Four of these join the motors of a small quadcopter to its middle; 600 a year. Datum: the aircraft's centre, x outward along the arm; mm.

- Motor at x = 185: base 27.9 in diameter, four M3 screws from below at ±9.5 along and ±8 across. A 5 mm circlip on its shaft turns just above the seat and needs room.
- Two centre plates clamp the arm from above and below, out to x = 87, with M3 bolts at x = 38 and 80. A cover's M3 screw passes at x = 54.
- A motor drive, 54 × 12 × 6, is strapped underneath, centred on x = 115. Its three 1.4 wires must cross to the upper side before the motor.
- Neighbouring arms are at least 72° away.
- Load: 5.7 N upward at the motor and 0.077 N m about its axis.
- It must not conduct, as 140 V leads pass nearby. No tooling budget.

A flat bar answers all of this, so I rout it from 4 mm phenolic laminate. Carbon laminate would be stiffer, but it conducts and costs more. Aluminium conducts too.

The bar is 14 mm wide, just over the drive, and starts at x = 30. It ends in a 31 mm round pad for the motor, blended in with 12 mm radii. A 7 mm hole in the pad clears the circlip. A slot of 14 × 6 mm at x = 158 brings the wires up.

The worst section is the bolt hole at x = 80. There, 5.7 N × 105 mm = 599 N mm acts on 10.6 × 4 mm, which gives 21 MPa. The laminate stands roughly 100 MPa.

Stiffness is the weaker side. With 7 GPa and 98 mm free, the motor rises about 3.4 mm at full thrust. Flight tests must show whether the controller copes.

CAD program (FreeCAD, mm):

```python
"""Arm."""

import math

import FreeCAD as App
import Part
from FreeCAD import Vector

M3_CLEAR = 3.4
ARM_L, ARM_ROOT, ARM_W, ARM_T, ARM_PAD, ARM_BLEND = 185, 30, 14, 4, 31, 12
ARM_BOLTS = (38, 80)  # from the centre
SHELL_BOLT = 54
LEAD_SLOT_AT, LEAD_SLOT = 158, (14, 6)
MOTOR_HOLES = ((9.5, 0), (-9.5, 0), (0, 8), (0, -8))  # the standard 16 x 19 cross, M3
PLATE_R = 2.5


def rounds(d, z, at=((0, 0),)):
    """Cylinders over the span z, at places."""
    return [Part.makeCylinder(d / 2, abs(z[1] - z[0]), Vector(x, y, min(z))) for x, y in at]


def line(a, b):
    return Part.LineSegment(Vector(*a), Vector(*b)).toShape()


def arc(a, b, c):
    return Part.Arc(Vector(*a), Vector(*b), Vector(*c)).toShape()


def plate(edges):
    return Part.Face(Part.Wire(edges)).extrude(Vector(0, 0, ARM_T))


half = ARM_W / 2
pad_r = ARM_PAD / 2

# centre of the blend between the arm's side and the motor pad
blend_y = half + ARM_BLEND
blend_x = ARM_L - math.sqrt((pad_r + ARM_BLEND) ** 2 - blend_y**2)
blend_end = math.atan2(-blend_y, ARM_L - blend_x)
blend_mid = (blend_end - math.pi / 2) / 2
end_x = blend_x + ARM_BLEND * math.cos(blend_end)
end_y = blend_y + ARM_BLEND * math.sin(blend_end)
mid_x = blend_x + ARM_BLEND * math.cos(blend_mid)
mid_y = blend_y + ARM_BLEND * math.sin(blend_mid)

# rounded corners at the root
corner_x = ARM_ROOT + PLATE_R
corner_y = half - PLATE_R
k = PLATE_R * math.sqrt(0.5)

arm = plate([
    line((corner_x, -half), (blend_x, -half)),
    arc((blend_x, -half), (mid_x, -mid_y), (end_x, -end_y)),
    arc((end_x, -end_y), (ARM_L + pad_r, 0), (end_x, end_y)),
    arc((end_x, end_y), (mid_x, mid_y), (blend_x, half)),
    line((blend_x, half), (corner_x, half)),
    arc((corner_x, half), (corner_x - k, corner_y + k), (ARM_ROOT, corner_y)),
    line((ARM_ROOT, corner_y), (ARM_ROOT, -corner_y)),
    arc((ARM_ROOT, -corner_y), (corner_x - k, -corner_y - k), (corner_x, -half)),
])

slot_l, slot_r = LEAD_SLOT[0] / 2, LEAD_SLOT[1] / 2
x1 = LEAD_SLOT_AT - slot_l + slot_r
x2 = LEAD_SLOT_AT + slot_l - slot_r
lead_slot = plate([
    line((x1, -slot_r), (x2, -slot_r)),
    arc((x2, -slot_r), (x2 + slot_r, 0), (x2, slot_r)),
    line((x2, slot_r), (x1, slot_r)),
    arc((x1, slot_r), (x1 - slot_r, 0), (x1, -slot_r)),
])

holes = rounds(M3_CLEAR, (0, ARM_T), [(r, 0) for r in (*ARM_BOLTS, SHELL_BOLT)] + [(ARM_L + x, y) for x, y in MOTOR_HOLES])
holes += rounds(7, (0, ARM_T), [(ARM_L, 0)])  # under the shaft's circlip

result = arm.cut([lead_slot] + holes)
Part.show(result)
```
